At the lowest point of a spray drone's suction line a cap closes a downward nipple with an M64 x 2 outside thread, and is taken off daily in the field by a wet, gloved hand to empty the line and clean the filter. From the nipple's end downward it must clamp a rubber ring, 44 x 60 mm and squeezed to 1.6, and the filter basket's flange, 60 mm across and 1 thick; the basket stands 40 mm up inside, and the ground is 56 mm below the nipple's end. The liquid is crop chemical at less than 0.2 bar, and the yearly need is 600.

The ground sets the height. As the basket comes out, its 40 mm and the cap's floor must fit into 56 mm, so I keep the floor to 3.5 mm; about 12 mm remain. The floor presses flange and rubber ring directly against the nipple, with no further parts.

PP-GF30 stands the chemicals and is stiff enough for a flat floor. The body is moulded, and the M64 x 2 thread is then cut on a lathe, which spares the mould an unscrewing core. The thread is 13.5 mm long, nearly seven turns, with a relief behind it for the tool. The cap is 22 mm high in all.

For a gloved hand there are 16 ribs round the outside, bringing it to 74 mm across. They have draft and run out at the open end, so they leave the mould along the cap's axis.

CAD program (CadQuery, mm):

```python
"""Drain cap. z runs up from its underside; the nipple's end stands at z = 6.1."""

import math
import cadquery as cq


def tan(a):
    return math.tan(math.radians(a))


RELIEF_STEP = 0.5
UNION_D = 64
RING_NUT_D = 73
DRAIN_CAP_L = 22
DRAIN_CAP_FLOOR = 3.5

d = RING_NUT_D + 1
length = DRAIN_CAP_L
floor = DRAIN_CAP_FLOOR

bore_r = (UNION_D - 2.3) / 2
relief_z = floor + RELIEF_STEP

cup = (
    cq.Workplane("XZ")
    .polyline(
        [
            (0, 0),
            ((d - 3.4) / 2, 0),
            ((d - 2.4) / 2, length),
            (UNION_D / 2, length),
            (UNION_D / 2, relief_z),
            (bore_r + RELIEF_STEP * tan(0.55), relief_z),
            (bore_r, floor),
            (0, floor),
        ]
    )
    .close()
    .revolve(360, (0, 0), (0, 1))
)

# Grip ribs, narrowing downward from the rim
ribs = (
    cq.Workplane(cq.Plane(origin=(0, 0, length), xDir=(1, 0, 0), normal=(0, 0, -1)))
    .polarArray(d / 2 - 1.5, 0, 360, 16)
    .rect(3, 4)
    .extrude(length - 3, taper=1)
)

result = cup.union(ribs)
```
